This is the weather skin of the left half of a drone dock's roof. With x outward from the seam, y to the rear and z up from the footings, it tips 90° about x 267, z 127. Underneath lie a 2.5 mm liner (outer faces y ±260.5, top z 434.5), screwed at x 32 and 92, and an aluminium beam at x 259.5 to 262.5. The beam's fixing points are y ±66, z 224; y ±130, z 166 and 224; and y ±208.5 and ±251.5, z 166 and 362. On the roof stand a wind mast (x 200, y 0; M3 at ±20, in hot-set inserts that take 4 mm holes) and a rain gauge (x 197, y 178; four M4 on an 80 mm circle). A 23 x 52 mm lamp shows at the front corner, z 344. Its board is screwed on at x 253, y −268, z 307 and 381, and a control board at x 266, y 93 and 171, z 362. A rubber skirt, glued inside the shell's lower side edge, carries the side on down to z 116. The hard lower edge along the side may not swing within 25 mm of the body's side wall at x 249. It bears 150 N, in sun, at −20 to +45 °C. 5,000 a year.

Sun and size settle the material: ASA keeps its colour and toughness outdoors, and a 3 mm moulding forms the whole skin in one piece. It is moulded along x with 0.6° draft. Lifters free the roof bosses and the hollow under the mast's seat, and a slide forms the seat's outside and the holes in the roof.

Plastic grows more than the aluminium beam: about 0.8 mm at y 251.5 over 45 K. So only the two bosses at y ±66 are made to be clamped. The other twelve are 9 mm posts that reach through the beam's plane, each with a web that stops 0.2 mm short of it, so they can slide.

On the side the shell ends at z 143. Lower down, its edge would swing in toward the body wall.

The roof slopes with the draft, so the mast gets a raised level seat at z 465, which also keeps its joint out of running water. Three upright ribs, 8 mm high, stiffen the side. A facet takes off each top corner, and 12 mm blends soften the outer edges.

The model, in CadQuery:

```python
"""Left cover shell. Drawn with x outward from the seam, then mirrored, so the finished solid lies at negative x."""

import math
import cadquery as cq

DRAFT = 0.6
LEAN = math.tan(math.radians(DRAFT))
WALL = 3
THIN = 2.5
PASS = {3: 3.4, 4: 4.5, 5: 5.5, 2.2: 2.6, 2.9: 3.4, 3.5: 4, 4.2: 4.8}  # clearance holes
PILOT = {2.2: 1.7, 2.9: 2.3, 3.5: 2.8, 4.2: 3.3}  # for thread-forming screws
COVER_X, COVER_Y, ROOF_Z, ROOF_EDGE, BLEND, SEAM = 285, 291.5, 459, 10, 12, 1
LEG_Z = 102
ARCH_X = 221
ARCH_SHOULDER = 270
ARCH_TOP_X = 165
ARCH_Z = 353
SKIRT_X = 250
SKIRT_Z = 143
FACET = [(543, 386), (497, 457)]  # x + y and z of the corner facet's foot and head
LINER_Z = 432
APRON_X = 257
BEAM_X, BEAM_T = APRON_X + THIN, 3
ROOF_SCREWS = [(x, y) for x in (32, 92) for y in (-196, -105, 105, 196)] + [(32, 0)]
BEAM_ROWS = (166, 224)
HORN_Y = (208.5, 251.5)
HORN_Z = 362
BEAM_FIXED = [(y, BEAM_ROWS[1]) for y in (-66, 66)]  # only these two screws clamp the beam; 45 K move them by 0.2
BEAM_SLIDING = [(s * y, z) for y, z in [(130, z) for z in BEAM_ROWS] + [(y, BEAM_ROWS[0]) for y in HORN_Y] for s in (-1, 1)]
HORN_SCREWS = [(s * y, HORN_Z) for s in (-1, 1) for y in HORN_Y]
BEAM_BOSS = 9
BEAM_PLAY = 0.2
LENS_Y, LENS_Z, LENS_W, LENS_H = 273, 344, 23, 52
LIGHT_AT, LIGHT_SCREWS = (253, -268, LENS_Z), [(0, -37), (0, 37)]
HUB_AT = (266, 132, 362)
HUB_SCREWS = [(-39, 0), (39, 0)]
WIND_X, WIND_Z, WIND_SCREWS = 200, 465, [(x, y) for x in (-20, 20) for y in (-20, 20)]
RAIN_AT = (197, 178)
RAIN_FOOT_BOLTS = 40


def level(z):
    return cq.Plane.named("XY", (0, 0, z))


def across(x):
    return cq.Plane.named("YZ", (x, 0, 0))


def inward(x, y, z):
    """A workplane on the end wall that looks into the cover."""
    return cq.Workplane(cq.Plane((x, y, z), (0, 1, 0), (-1, 0, 0)))


def shifted(points, u, v=0):
    return [(a + u, b + v) for a, b in points]


def disc(plane, d, depth, at=((0, 0),), taper=DRAFT):
    """Tapered pegs at each place; a negative depth goes behind the plane, and they narrow away from it."""
    height = abs(depth)
    tip = d / 2 - height * math.tan(math.radians(taper))
    away = plane.zDir * math.copysign(1, depth)
    pegs = [cq.Solid.makeCone(d / 2, tip, height, plane.toWorldCoords(place), away) for place in at]
    return cq.Workplane(obj=cq.Compound.makeCompound(pegs))


def through(plane, points, length=700, grow=0):
    profile = cq.Workplane(plane).workplane(offset=-length / 2).polyline(points).close()
    if grow:
        profile = profile.offset2D(grow, "intersection")
    return profile.extrude(length)


def cover_skin(inset):
    """The right cover's outer body, running on past the seam and below the lower edge."""
    (foot, low), (head, high) = [(d / math.sqrt(2), z) for d, z in FACET]
    half = [(COVER_Y, 0), (COVER_Y, ROOF_Z - ROOF_EDGE), (COVER_Y - ROOF_EDGE, ROOF_Z)]
    section = half + [(-y, z) for y, z in reversed(half)]
    side = [(-80, 40), (COVER_X, 40), (COVER_X, ROOF_Z - 14), (COVER_X - 42, ROOF_Z + 28), (-80, ROOF_Z + 28)]
    corner = [(-400, 0), (foot, 0), (foot, low), (2 * head - foot, 2 * high - low), (-400, 2 * high - low)]
    skin = (
        cq.Workplane(across(-60))
        .polyline(section)
        .close()
        .offset2D(60 * LEAN - inset, "intersection")
        .extrude(360, taper=DRAFT)
        .intersect(through("XZ", side, grow=-inset))
    )
    for s in (1, -1):
        diagonal = cq.Plane((0, 0, 0), (1, s, 0), (s, -1, 0))
        skin = skin.intersect(through(diagonal, corner, 1000, -inset))
    return skin.edges().filter(lambda e: e.Center().x > -50 and e.Center().z > 60).fillet(BLEND - inset)


COVER_EDGE = [(SEAM, ARCH_Z), (ARCH_TOP_X, ARCH_Z, 18), (ARCH_X, ARCH_SHOULDER, 18), (ARCH_X, LEG_Z, 6), (SKIRT_X, LEG_Z), (SKIRT_X, SKIRT_Z), (COVER_X + 20, SKIRT_Z)]


def roof(x, drop=0):
    return ROOF_Z - x * LEAN - drop


def ceiling(x):
    return LINER_Z - x * LEAN


def cover_shell(roof_screws):
    """What both shells share, drawn for the right one."""
    trim = through("XZ", [q[:2] for q in COVER_EDGE] + [(COVER_X + 20, 500), (SEAM, 500)])
    for x, z, r in (q for q in COVER_EDGE if len(q) > 2):
        trim = trim.edges(cq.selectors.NearestToPointSelector((x, 0, z))).fillet(r)
    shell = cover_skin(0).cut(cover_skin(WALL)).intersect(trim)

    lens = cq.Sketch().rect(LENS_W / math.sqrt(2) + 0.8, LENS_H + 0.8).vertices().fillet(4)
    shell = shell.cut(inward(COVER_X, -LENS_Y, LENS_Z).placeSketch(lens).extrude(35, taper=DRAFT))

    for x in sorted({x for x, _ in roof_screws}):
        row = [q for q in roof_screws if q[0] == x]
        seat = ceiling(x - 4) + THIN
        shell = shell.union(disc(level(roof(x, 2)), 7.6, seat - roof(x, 2), row))
        shell = shell.cut(disc(level(seat), PILOT[3.5], 20, row, 0.5))

    start = COVER_X - 2
    for seat, d, places in ((BEAM_X + BEAM_T, 4.2, BEAM_FIXED), (HUB_AT[0], 2.9, shifted(HUB_SCREWS, *HUB_AT[1:]))):
        shell = shell.union(disc(across(start), 2 * d + 0.6, seat - start, places))
        shell = shell.cut(disc(across(seat), PILOT[d], start - seat - 1, places, 0.5))

    boss = sliding_boss().rotate((0, 0, 0), (0, 1, 0), -90)
    for y, z in BEAM_SLIDING + HORN_SCREWS:
        shell = shell.union(boss.translate((COVER_X - WALL, y, z)))
    shell = shell.union(light_bosses())
    for y in (-180, -76, 76):  # stiffening ribs
        shell = shell.union(inward(COVER_X - 2, y, 345).rect(2, 150).extrude(9, taper=1))
    return shell


def sliding_boss():
    """Reaches through a slot of the beam and takes its screw's grip; the beam slides between its two webs and the liner or washer"""
    height = COVER_X - WALL - BEAM_X
    web = cq.Workplane("XY").rect(22, 1.8).extrude(height - BEAM_T - BEAM_PLAY, taper=DRAFT)
    return (
        cq.Workplane("XY", origin=(0, 0, -1))
        .box(25, 12, 1, centered=(True, True, False))
        .union(disc(level(0), BEAM_BOSS, height))
        .edges("%CIRCLE")
        .edges("<Z")
        .fillet(0.8)
        .union(web)
        .cut(disc(level(height), PILOT[4.2], -height, taper=0.5))
    )


def light_bosses():
    places = shifted(LIGHT_SCREWS, *LIGHT_AT[1:])
    return (
        disc(across(COVER_X), 6.8, LIGHT_AT[0] - COVER_X, places)
        .cut(disc(across(LIGHT_AT[0]), PILOT[2.9], 15, places, 0.5))
        .intersect(cover_skin(WALL / 2))
    )


def wind_seat(inset):
    low = roof(WIND_X, 1.5 + inset)
    height = WIND_Z - inset - low
    return disc(level(low), 76 - inset / 2 + 2 * height * math.tan(math.radians(60)), height, [(WIND_X, 0)], 60)


screws = shifted(WIND_SCREWS, WIND_X)
top = level(WIND_Z)
cover = (
    cover_shell(ROOF_SCREWS)
    .union(wind_seat(0))
    .cut(wind_seat(WALL))
    .union(disc(level(WIND_Z - 1), 8.4, -8.5, screws, 1))
    .cut(cq.Workplane(top).pushPoints(screws).circle(4 / 2).extrude(-8))
    .cut(cq.Workplane(top).pushPoints([(WIND_X, 0), RAIN_AT]).circle(20 / 2).extrude(-12))
    .cut(
        cq.Workplane("XY", origin=(*RAIN_AT, WIND_Z))
        .polarArray(RAIN_FOOT_BOLTS, 45, 360, 4)
        .circle(PASS[4] / 2)
        .extrude(-12)
    )
)

result = cover.mirror("YZ")
```
